This part links four ropes to the hanging mast of a flying stadium camera. Take its centre as datum, with x and y level.

Rope links swivel on upright 6 mm pins at (±97.5, ±97.5), and a fibre link at (58, 145). Their bushes are 8 mm outside with 1 mm flanges, pressed in from above and below. Each link's fork is 10.5 mm wide inside and 9.5 mm deep from its pin, and swings 45 degrees each way from its line's heading. Anticlockwise from x, the headings are 28, 140, 222 and 306 degrees, going round from (97.5, 97.5), and 28 for the fibre.

Two blocks under the part have M4 threads at (±97.5, ±24). Between them a beam 180 mm long in x and 66 wide rocks 25 degrees about x, with a damper reaching y = -53. A second damper sits on the outer face of the block at x = -97.5: it runs from x = -104 outward, and reaches up to the part's mid-height.

Worst load: 1,100 N outward, 5 degrees above level, at two opposite corners, the other two slack, with the mast's weight on the blocks. The frame must stay square. It flies in rain. We need 12 a year.

The pull lies within 5 degrees of one plane, so a flat plate does the job: 8 mm 7075-T6, cut by water jet, as a laser leaves fine cracks in the edges of this alloy. The bush seats are reamed to 8 mm, and masked while the plate is anodised against the rain; sealant under the bronze bushes keeps water off the bare metal. With two 1 mm flanges the plate takes 10 of the fork's 10.5 mm, which leaves room for the plate's rolling tolerance.

The side bars are 12 mm wide and the other two 14. One diagonal pair puts 1,100/(2√2) = 389 N of shear into each bar, and bending grows toward the corners. The opening therefore has corners of 55 mm radius. The worst section lies just inside that curve: 389 × 43 / 209 = 80 MPa, and 84 with the bar's own tension of 389 N. Sharp corners would give 187 MPa and a frame that racks more.

The ropes also lift each pulled corner by 1,100 × sin 5° = 96 N, while the mast hangs from the side bars. That bends a side bar flatwise by up to 96 × 97.5 / 2 = 4,680 N mm. The blocks' bolt holes leave 7.5 mm of its width, so this makes up to 4,680 / 80 = 59 MPa. Even if both met in one spot, they would make 143 MPa, under a third of the alloy's yield strength of about 500.

The opening is 183 × 181 mm, which leaves 1.5 mm at each end of the beam. Outside, the side bar stops 0.5 mm short of the second damper. Lugs of 8 mm radius clear the forks' 9.5 mm throats. Two 7 mm struts carry the fibre's lug.

The part in CadQuery (millimetres):

```python
"""Frame plate. Four thin bars with a gusset and a lug at each corner. The origin lies on the underside, 4 mm below the plate's centre."""

import math
import cadquery as cq

THREAD = {2.5: (0.45, 2.9, 4.5, 2), 3: (0.5, 3.4, 5.5, 2.5), 4: (0.7, 4.5, 7, 3), 5: (0.8, 5.5, 8.5, 4), 8: (1.25, 9, 13, 6)}
PLATE_T, CORNER, BAR_W, SIDE_BAR_W, LUG_D, STRUT_W, STRUT_FOOT = 8, 97.5, 14, 12, 16, 7, 22
GUSSET_R = 55  # the opening's round corners keep the frame square when one diagonal pair of ropes pulls alone
BLOCK_BOLT = 24
LINK_BORE = 8
BLOCKS = {"far right": ((CORNER, CORNER), 28, 24), "far left": ((-CORNER, CORNER), 140, 10), "near left": ((-CORNER, -CORNER), 222, 29),
          "near right": ((CORNER, -CORNER), 306, 35), "fibre": ((58, 145), 28, 21)}

BLOCK_BOLTS = [(i * CORNER, j * BLOCK_BOLT) for i in (-1, 1) for j in (-1, 1)]
SWIVELS = [spot for spot, _, _ in BLOCKS.values()]

x, y = SWIVELS[-1]
outline = (
    cq.Sketch()
    .rect(2 * CORNER + SIDE_BAR_W, 2 * CORNER + BAR_W)
    .vertices()
    .fillet(LUG_D / 2)
    .reset()
)
for foot in (x, STRUT_FOOT):  # two struts carry the fibre's lug
    outline = (
        outline.push([((x + foot) / 2, (y + CORNER) / 2)])
        .rect(math.hypot(x - foot, y - CORNER), STRUT_W, angle=math.degrees(math.atan2(y - CORNER, x - foot)))
        .reset()
    )
outline = outline.push(SWIVELS).circle(LUG_D / 2).reset().clean()

opening = (
    cq.Workplane("XY")
    .rect(2 * CORNER - SIDE_BAR_W, 2 * CORNER - BAR_W)
    .extrude(PLATE_T)
    .edges("|Z")
    .fillet(GUSSET_R)
)

result = (
    cq.Workplane("XY")
    .placeSketch(outline)
    .extrude(PLATE_T)
    .edges("|Z")  # the lugs cover the outer corners, so only inside corners are left
    .fillet(3)
    .cut(opening)
    .faces(">Z")
    .workplane(origin=(0, 0, PLATE_T))
    .pushPoints(BLOCK_BOLTS)
    .hole(THREAD[4][1])
    .pushPoints(SWIVELS)
    .hole(LINK_BORE)
)
```
